The index and ring fingers of a robot hand end in this part. It hinges on the finger's first bone and is curled by a link. Origin: the hinge pin; x runs to the tip, y toward the palm.

- First bone: two cheeks 8.4 mm apart, with a fixed 2 mm pin. Its rounded end has a radius of 5.7 mm.
- Link: 2 mm thick, on a 2 mm pin that this part holds, 6.5 mm from the hinge at −142°. Its line passes 3.5 to 6.5 mm from the hinge, closest when the finger is fully bent.
- A rubber pad, 10 × 7 × 2.5 mm with 3 mm corners, is glued on the palm side near the end and must touch first.
- The tip should reach 40 to 52 mm from the hinge.
- Peak force at the pad: 14 N.
- Indoors, handled daily; 240 a year.

Gripping forces reach the link through a short crank. With the pad 38 mm out, 14 N becomes up to 14 × 38 / 3.5 = 152 N at the link's pin. The tongue is 8 mm wide with a 2.4 mm slot for the link, so two walls of 2.8 mm carry the pin at 152 / (2 × 2.8 × 2) = 14 MPa. PA12 bears that, and sintering gives the curved body without a mould.

The crank's hole is reamed 0.02 mm under its pin and grips it. The hinge hole is 0.05 mm over, so the tip turns freely.

The body begins 7.8 mm from the hinge, clear of the bone's rounded end. It is 13.6 mm wide at its fullest and curves toward the palm, ending at 46.5 mm.

A pocket with 0.15 mm of play all round takes the pad. Its floor slopes by 15° with the curve, and lies so that the rubber stands 1 mm proud and meets the object before the nylon does.

CAD program (build123d, mm):

```python
"""Fingertip."""

import math
from types import SimpleNamespace
from build123d import *

NYLON_PRESS = 0.02
FINGER_TIP = ((7.8, -6.8, 5.6, -6.6, 6.6, 2.6), (14, -6.8, 6.6, -6.8, 6.8, 2.6), (26, -5.2, 7.2, -6.8, 6.8, 2.4), (38, -0.8, 10.4, -6.4, 6.4, 2.3), (45.5, 3.3, 12.3, -5.1, 5.1, 2.1), (49.2, 6.6, 11.9, -3, 3, 2), (50, 8.4, 10.4, -1.1, 1.1, 2))
TIP_LENGTHS = {"Long fingertip": 50, "Fingertip": 46.5, "Short fingertip": 31}
TONGUE_W = 8
LINK_T = 2
PLAY = 0.4
PIN = 2
HUB_R = 5
EYE_R = 2.7
CRANK = (6.5, -142)
PAD, FINGER_PAD_AT = (10, 7, 2.5), (0.82, 9.7, 14)  # a pad's floor: x as a share of the fingertip's length, y, slope; it stands 1 proud
RUNNING = 0.05


def polar(radius, angle):
    return radius * math.cos(math.radians(angle)), radius * math.sin(math.radians(angle))


def outline(corners, plane=Plane.XY):
    """A sketch through corners (u, v) or (u, v, radius)."""
    spots, edges, ends = [Vector(*c[:2]) for c in corners], [], []
    for k, (corner, p) in enumerate(zip(corners, spots)):
        if len(corner) < 3 or not corner[2]:
            ends.append((p, p))
            continue
        a, b = (spots[k - 1] - p).normalized(), (spots[(k + 1) % len(spots)] - p).normalized()
        half, r = math.acos(a.dot(b)) / 2, corner[2]
        ends.append((p + a * (r / math.tan(half)), p + b * (r / math.tan(half))))
        edges.append(Edge.make_three_point_arc(ends[-1][0], p + (a + b).normalized() * (r / math.sin(half) - r), ends[-1][1]))
    edges += [Edge.make_line(a[1], b[0]) for a, b in zip(ends, ends[1:] + ends[:1]) if (a[1] - b[0]).length > 1e-6]
    return facing(Wire.combine(edges)[0], plane)


def facing(wire, plane):
    face = Face(wire)
    return plane * (face if face.normal_at().Z > 0 else -face)


def half_section(corners):
    """Half a turned section, to revolve about Z: corners (radius, z) or (radius, z, chamfer)."""
    spots, out = [Vector(*c[:2]) for c in corners], []
    for k, (corner, p) in enumerate(zip(corners, spots)):
        out += [p + (q - p).normalized() * corner[2] for q in (spots[k - 1], spots[(k + 1) % len(spots)])] if len(corner) > 2 else [p]
    return outline([(p.X, p.Y) for p in out], Plane.XZ)


def oblong(u0, u1, v0, v1, radius=0, plane=Plane.XY):
    return outline([(u0, v0, radius), (u1, v0, radius), (u1, v1, radius), (u0, v1, radius)], plane)


def evenly(rows, count):
    """Rows at even steps, on curves through the given ones that never overshoot them."""
    steps = [math.hypot(b[0] - a[0], max(abs(v - u) for u, v in zip(a[1:5], b[1:5]))) for a, b in zip(rows, rows[1:])]
    rates = [[(v - u) / h for u, v in zip(a, b)] for a, b, h in zip(rows, rows[1:], steps)]
    slopes = [rates[0], *([2 * p * q / (p + q) if p * q > 0 else 0 for p, q in zip(a, b)] for a, b in zip(rates, rates[1:])), rates[-1]]
    for i in range(count):
        s, k = i * sum(steps) / (count - 1), 0
        while k < len(steps) - 1 and s > steps[k]:
            s, k = s - steps[k], k + 1
        t, h = s / steps[k], steps[k]
        yield [(1 + 2 * t) * (1 - t) ** 2 * a + t * (1 - t) ** 2 * h * p + t * t * (3 - 2 * t) * b + t * t * (t - 1) * h * q for a, b, p, q in zip(rows[k], rows[k + 1], slopes[k], slopes[k + 1])]


def loop(points):
    return Face(Wire([Edge.make_spline(points, periodic=True, parameters=list(range(len(points) + 1)))]))


def row_section(row, wall):
    x, y0, y1, z0, z1, n = row
    ways = [polar(1, 10 + 22.5 * k) for k in range(16)]
    reach = [(abs(c) ** n + abs(s) ** n) ** (-1 / n) for c, s in ways]
    return loop([(x, (y0 + y1) / 2 + ((y1 - y0) / 2 - wall) * c * r, (z0 + z1) / 2 + ((z1 - z0) / 2 - wall) * s * r) for (c, s), r in zip(ways, reach)])


def sections(rows, wall=0, count=14):
    """Sections across X to loft through; with a wall, those of the room inside."""
    return [row_section(row, wall) for row in evenly(rows, count)]


def pad(centres, radii, plane=Plane.XY):
    """A sketch that wraps circles, given counter-clockwise."""
    spots, count = [Vector(*c) for c in centres], len(centres)
    outward = [math.degrees(math.atan2((b - a).Y, (b - a).X) - math.acos((r - q) / (b - a).length)) for a, b, r, q in zip(spots, spots[1:] + spots[:1], radii, [*radii[1:], radii[0]])]
    edges = []
    for k, (p, r) in enumerate(zip(spots, radii)):
        a, b = outward[k - 1], outward[k]
        edges += [Edge.make_three_point_arc(*(p + polar(r, a + (b - a) % 360 * t) for t in (0, 0.5, 1))), Edge.make_line(p + polar(r, b), spots[(k + 1) % count] + polar(radii[(k + 1) % count], b))]
    return facing(Wire(edges), plane)


def plain(d, depth, **more):
    return SimpleNamespace(**{"d": d, "depth": depth, "pitch": 0, "blind": False, "reamed": False, "sunk": 0, "bore": 0, "bore_depth": 0, **more})


def reamed(d, depth, blind=False):
    return plain(d, depth, reamed=True, blind=blind)


def drilled_depth(hole):
    """How far the drill's full diameter goes."""
    return hole.depth + (round(1.7 * hole.pitch, 1) + 0.7 * hole.reamed if hole.blind else 0)


def drill(places, hole):
    r, core, deep = hole.d / 2, (hole.d - hole.pitch - 0.2 * hole.reamed) / 2, drilled_depth(hole)
    mouth = [(hole.sunk / 2, 0.5), (hole.sunk / 2, 0), (r, r - hole.sunk / 2)] if hole.sunk else [(hole.bore / 2, 0.5), (hole.bore / 2, -hole.bore_depth), (r, -hole.bore_depth)] if hole.bore else [(r, 0.5)]
    end = [(r, -hole.depth), *([(core, -hole.depth), (core, -deep)] if deep > hole.depth else []), (0, -deep - 0.36 * core)] if hole.blind else [(r, -hole.depth), (0, -hole.depth)]
    cutter = Solid.revolve(half_section([(0, 0.5), *mouth, *end]), 360, Axis.Z)
    add([place * cutter for place in places], mode=Mode.SUBTRACT)


def across(sketch, width, mode=Mode.ADD):
    extrude(sketch, width / 2, both=True, mode=mode)


def pin_holes(centres, width, tight, press=NYLON_PRESS, d=PIN):
    drill([Pos(x, y, width / 2) for x, y in centres], reamed(d - press if tight else d + RUNNING, width))


def pad_place(x, y, slope):
    return Pos(x, y) * Rot(0, 0, slope) * Rot(-90, 0, 0)


def pad_outline(play=0):
    return oblong(-PAD[0] / 2 - play, PAD[0] / 2 + play, -PAD[1] / 2 - play, PAD[1] / 2 + play, 3 + play)


def tip_pad_place(length):
    share, y, slope = FINGER_PAD_AT
    return pad_place(share * length, y, round(slope * FINGER_TIP[-1][0] / length))


def tip(rows, crank):
    loft(sections(rows, count=18))
    across(pad([polar(*crank), (10, -3.5), (10, 2.5), (0, 0)], [EYE_R - 0.1, 2, 2, HUB_R - 0.5]), TONGUE_W)
    across(oblong(-20, 5.5, -20, 20), LINK_T + PLAY, Mode.SUBTRACT)
    pin_holes([(0, 0)], TONGUE_W, tight=False)
    pin_holes([polar(*crank)], TONGUE_W, tight=True)


length = TIP_LENGTHS["Fingertip"]

root, full = FINGER_TIP[0][0], FINGER_TIP[-1][0]
with BuildPart() as segment:
    tip([(root + (x - root) * (length - root) / (full - root), *rest) for x, *rest in FINGER_TIP], CRANK)
    extrude(tip_pad_place(length) * pad_outline(0.15), 6, mode=Mode.SUBTRACT)

result = segment.part
```
